- Drives the outermost of three nested shafts in a robot forearm, at the speed of a motor beside it whose pulley has 28 teeth.
- Datum: the rear face of the shaft's ball bearing (30 × 47 × 9 mm); distances run backward.
- Shaft: 30.01 mm across, ends at 11 mm; a 3 × 3 × 8 mm key is centred at 5.5 mm.
- A circlip of 42 mm inside diameter lies from 0 to 1.75 mm. The bearing's 47 mm housing bore ends at 5 mm.
- Belt: HTD 5M, 9 mm wide, its middle at 17 mm. The motor's pulley guides its rear edge.
- The next shaft's bearing, 20 × 32 × 7 mm, needs a seat for its outer ring from 12 to 19 mm.
- Another pulley begins at 24 mm; its 27 mm hub reaches in to that bearing.
- Peak 2 N m, 2,900 rpm. 1,000 a year.

There are only 24 mm for a belt, a hub and a second bearing, so I put that bearing inside the toothed rim. A 31.99 mm recess, 11 mm deep, holds its outer ring and leaves 3.5 mm of steel under the tooth grooves. C45 stands that easily: 2 N m at a 22.3 mm pitch radius is 90 N of belt pull.

The pulley is turned, grooved on the mill and broached for its key. It has 28 teeth on a 12 mm face. A 50 mm rim guards the front edge of the belt; the rear stays open so the belt slips on.

The hub steps from 40 to 36 mm for its last 4 mm. That end passes inside the circlip and bears on the bearing's inner ring. The bore is 29.99 mm, a 0.02 mm press on the shaft. At 23 mm long, it clears the next pulley by 1 mm.

The model, in CadQuery:

```python
"""A4 pulley. Its toothed rear face is z = 0 and z runs forward, so the brief's datum, the rear face of the shaft's bearing, is at z = 23."""

import math
import cadquery as cq


def polar(r, angle):
    return r * math.cos(math.radians(angle)), r * math.sin(math.radians(angle))


class Bearing:
    def __init__(self, name, bore, outside, width, grams=0):
        self.name = name
        self.bore = bore
        self.outside = outside
        self.width = width
        self.grams = grams


class Pulley:
    """A belt pulley: teeth from z = 0 up, then its rim, then the steps of its hub (diameter, length)."""

    def __init__(self, teeth, width, rim, hub, bore, key, recess, lead=0.3):
        self.teeth = teeth
        self.width = width
        self.rim = rim
        self.hub = hub
        self.bore = bore
        self.key = key
        self.recess = recess  # diameter and depth, at the toothed end
        self.lead = lead  # the chamfer that leads it into its belt

    @property
    def tip(self):
        return self.teeth * BELT_PITCH / math.tau - PITCH_LINE

    @property
    def length(self):
        return self.width + self.rim[1] + sum(length for _, length in self.hub)


PRESS = 0.02
K6 = 0.01  # how tight a bearing's ring sits
TUBE_BEARING = Bearing("deep groove ball bearing 6906-2RS 30x47x9", 30, 47, 9, 45)
NEST_BEARING = Bearing("BEARING 6804", 20, 32, 7)
KEY = 3
MOTOR_PITCH = 92.5
WRIST_MOTOR_AT = {"A4": (-70, MOTOR_PITCH), "A5": (-90, -MOTOR_PITCH), "A6": (-100, 0)}
BELT_PITCH = 5
PITCH_LINE = 0.57
GROOVE_W = 3
GROOVE_DEPTH = 2.2
TOOTH_TIP_R = 0.5
ARM_TEETH, ARM_FACE, ARM_RIM = 28, 12, (50, 2)
PULLEY_FROM_MOTOR = 20  # from a wrist motor's flange to the teeth of its pulley
A4_PULLEY_X = WRIST_MOTOR_AT["A4"][0] + PULLEY_FROM_MOTOR
NEST_BEARING_X = A4_PULLEY_X + 4
A4_PULLEY = Pulley(ARM_TEETH, ARM_FACE, ARM_RIM, ((40, 5), (36, 4)), TUBE_BEARING.bore + K6 - PRESS, KEY, (NEST_BEARING.outside - K6, NEST_BEARING_X + NEST_BEARING.width - A4_PULLEY_X))


def keyway_top(bore, key):
    return bore / 2 + {3: 1.4, 5: 2.3, 6: 2.8}[key]


def keyway(bore, length, key=KEY):
    return cq.Workplane("XY").box(keyway_top(bore, key), key, length, centered=(False, True, False))


def groove_shape(tip):
    """The radius on which a groove's round bottom is centred, and the angle from there to where a tooth's tip radius meets the rim."""
    root, corner = tip - GROOVE_DEPTH + GROOVE_W / 2, tip - TOOTH_TIP_R
    return root, math.degrees(math.acos((root ** 2 + corner ** 2 - (GROOVE_W / 2 + TOOTH_TIP_R) ** 2) / (2 * root * corner)))


def belt_grooves(tip, teeth, width):
    """The grooves of a belt pulley."""
    root, angle = groove_shape(tip)
    centre = cq.Vector(root, 0)
    corner = cq.Vector(*polar(tip - TOOTH_TIP_R, angle))
    rim = cq.Vector(*polar(tip, angle))
    flank = centre + (corner - centre).normalized() * (GROOVE_W / 2)
    middle = corner + (rim + flank - corner * 2).normalized() * TOOTH_TIP_R
    groove = (
        cq.Workplane("XY")
        .moveTo(rim.x, -rim.y)
        .threePointArc((middle.x, -middle.y), (flank.x, -flank.y))
        .threePointArc((tip - GROOVE_DEPTH, 0), (flank.x, flank.y))
        .threePointArc((middle.x, middle.y), (rim.x, rim.y))
        .lineTo(*polar(tip + 1, angle))
        .lineTo(*polar(tip + 1, -angle))
        .close()
        .extrude(width)
        .val()
    )
    return cq.Workplane("XY").polarArray(0, 180 / teeth, 360, teeth).eachpoint(lambda loc: groove.moved(loc))


def pulley_profiles(pulley):
    """Outside and inside of a pulley's blank, each from its toothed end."""
    top, r = pulley.width + pulley.rim[1], pulley.bore / 2
    outside = [(pulley.tip - pulley.lead, 0), (pulley.tip, pulley.lead), (pulley.tip, pulley.width), (pulley.rim[0] / 2, pulley.width), (pulley.rim[0] / 2, top)]
    for d, length in pulley.hub:
        outside += [(d / 2, top), (d / 2, top + length)]
        top += length
    d, depth = pulley.recess
    inside = [(d / 2 + 0.4, 0), (d / 2, 0.4), (d / 2, depth), (r, depth), (r, top - 0.4), (r + 0.4, top)]
    return outside, inside


def toothed_pulley(pulley):
    outside, inside = pulley_profiles(pulley)
    return (
        cq.Workplane("XZ")
        .polyline(outside + inside[::-1])
        .close()
        .revolve(360, (0, 0, 0), (0, 1, 0))
        .cut(belt_grooves(pulley.tip, pulley.teeth, pulley.width))
        .cut(keyway(pulley.bore, pulley.length, pulley.key))
    )


result = toothed_pulley(A4_PULLEY)
```
